Two coil springs press a piezo motor plate against its friction bar. We need the piece behind them that lets one set screw load both equally.

The springs are 4 mm in diameter, stand 18 mm apart and push with 21 N each when fitted. The M3 set screw bears from behind, midway along the gap between them but 1 mm below their axes. All this sits in a plastic carrier, in a pocket 25 mm long and 4.1 mm high under its lid. The pocket's back wall is 3.5 mm behind the fitted springs' ends. During assembly the screw is backed out and the piece must retreat 2 mm, which takes all load off the springs.

It stays dry, at 20 to 40 °C, and hardly moves once set. There is one in each of the stage's two motors: 400 a year.

This is a small beam, loaded in the middle by the screw and at both ends by the springs. A plain flat bar is enough, sawn from 304 stainless strip and tumbled to take off the burrs. It needs no holes, because the pocket keeps it in place.

It is 23 mm long: the springs span 22 mm over their outsides, so both bear fully, and 1 mm stays free at each end of the pocket. Its 4 mm height matches the springs and slides under the lid with 0.1 mm to spare. As the screw bears 1 mm low, the bar's top edge can lean back, but only by about 4° before the pocket's floor and the lid stop it. It leans alike at both springs, so they stay equally loaded.

Thickness is caught between strength and room. At 1.5 mm the bending stress is 21 × 9 / (4 × 1.5² / 6) = 126 MPa, below the roughly 205 MPa at which 304 yields. At 1 mm it would be 284 MPa and the bar would stay slightly bent. Anything thicker than 1.5 mm could not retreat the full 2 mm in the 3.5 mm available.

CAD program (build123d, mm):

```python
"""Spring yoke."""

from build123d import *

RAIL_W = 9
BAR_T = 1.5
TIP_H = 2
PIEZO = (36, 16, 4)
PIEZO_Z = 6
PIEZO_W = RAIL_W + BAR_T + TIP_H
SPRING_D = 4
SPRING_FITTED = 6.5
YOKE, YOKE_W = (23, 1.5), PIEZO_W + PIEZO[1] + SPRING_FITTED


def block(xs, ys, zs, r=0, at=Pos(), mode=Mode.ADD):
    """A box with rounded upright edges; a side is a range, or a width about 0."""
    (x0, x1), (y0, y1) = (sorted(v) if isinstance(v, tuple) else (-v / 2, v / 2) for v in (xs, ys))
    with BuildSketch(Plane(at * Pos((x0 + x1) / 2, (y0 + y1) / 2, zs[0]))) as plan:
        RectangleRounded(x1 - x0, y1 - y0, r) if r else Rectangle(x1 - x0, y1 - y0)
    extrude(plan.sketch, zs[1] - zs[0], mode=mode)


with BuildPart() as part:
    block(YOKE[0], (YOKE_W, YOKE_W + YOKE[1]), (PIEZO_Z, PIEZO_Z + SPRING_D))

result = part.part
```
